- Job: clamp the outer ring of a motor's rear bearing against the shoulder in its shield, so that the rotor and its encoder can't move along the axis.
- Bearing: 72 mm outside. Its outer ring reaches in to 62 mm, and inside that are the seal and the turning inner ring, which must stay free.
- Shield: the hub round the bearing is 82 mm in diameter and ends 0.3 mm short of the bearing's face.
- Screws: four M5 come through the shield from behind, on an 85 mm circle, and end 6 mm beyond the bearing's face. Nobody can reach a nut there.
- The shaft, 38 mm in diameter, turns inside it.
- Load: rotor and pulley, 22 kg, hanging on the joint when the motor is tipped shaft down.
- Inside a closed motor, dry and warm; 3,000 a year.

The load is only about 220 N, so stiffness and thread length settle this part. It is a flat ring, laser-cut from 6 mm S235 and zinc-plated.

With no access for nuts, the ring carries the threads itself: four M5, tapped right through. The 6 mm thickness gives 1.2 diameters of thread and matches the screws' reach.

The bore is 63 mm. That is 1 mm wider than the inner edge of the bearing's outer ring, so the retainer touches neither the seal nor the inner ring. It bears on a band about 3 mm wide.

The outside is 98 mm, which leaves 4 mm of metal beyond each thread.

Because the hub stops 0.3 mm short, the flat face lands on the bearing first and the screws' force goes into the clamp. No step has to be machined.

The part in CadQuery (millimetres):

```python
"""Bearing retainer."""

import cadquery as cq

RETAINER_D, RETAINER_BORE, RETAINER_T = 98, 63, 6
RETAINER_SCREW = 5
RETAINER_CIRCLE = 85

result = (
    cq.Workplane("XY")
    .circle(RETAINER_D / 2)
    .circle(RETAINER_BORE / 2)
    .extrude(RETAINER_T)
    .faces(">Z")
    .workplane(origin=(0, 0, RETAINER_T))
    .polarArray(RETAINER_CIRCLE / 2, 45, 360, 4)
    .hole(RETAINER_SCREW)
)
```
